- Keeps the outer rings of two precision bearings apart in a boring head. Any length error against the inner spacer changes the bearings' preload.
- Datum: x back from the housing's front face.
- Outer rings: 125 outside, 112 inside; one ends at x 52, the next starts at x 72.
- Housing bore: 125, with a lead-in cone of 15° a side that opens to 126 at the front; entered from there with the bearings already on the spindle.
- Inner spacer, turning at 6,000 rpm: 94 outside, 20 long, between the same bearings.
- Before it enters the bore, nothing but the parts on the spindle holds this piece in line.
- Load: 5 kN of cutting thrust along the axis, besides the clamping force.
- Clean surroundings. Yearly need: 200.

Length is what counts: it must equal the inner spacer's 20 mm. Both are hardened and ground together, so a shared error does no harm. Bearing steel 100Cr6 hardens through and keeps its faces flat under repeated clamping.

The outside is 124.96, which slides into the 125 bore. The bore is 95, far smaller than the rings' 112 would need. It runs 0.5 clear of the inner spacer all round, so the piece cannot drop further than that while the spindle unit is being put in, and the bore's lead-in cone, with the chamfer on the piece, brings it into line.

The thrust is no issue: 5 kN on the 2,000 mm² or so that touches the rings is about 2.5 MPa. Chamfers of 0.5 protect the edges.

The part in build123d (millimetres):

```python
"""Outer spacer. Its bore runs close over the inner spacer, which centres it until it enters the seat. z = 0 is its front end, at x 52, and z runs back."""

from build123d import *

FRONT_HUB = 94
FRONT_OD = 125
SPACER_W = 20
FIT = 0.04
GAP = 0.5
BASE = (Align.CENTER, Align.CENTER, Align.MIN)
bore = FRONT_HUB + 2 * GAP
outside = FRONT_OD - FIT
length = SPACER_W
edge = 0.5

with BuildPart() as ring:
    Cylinder(outside / 2, length, align=BASE)
    Hole(bore / 2)
    chamfer(ring.edges().filter_by(GeomType.CIRCLE), edge)

result = ring.part
```
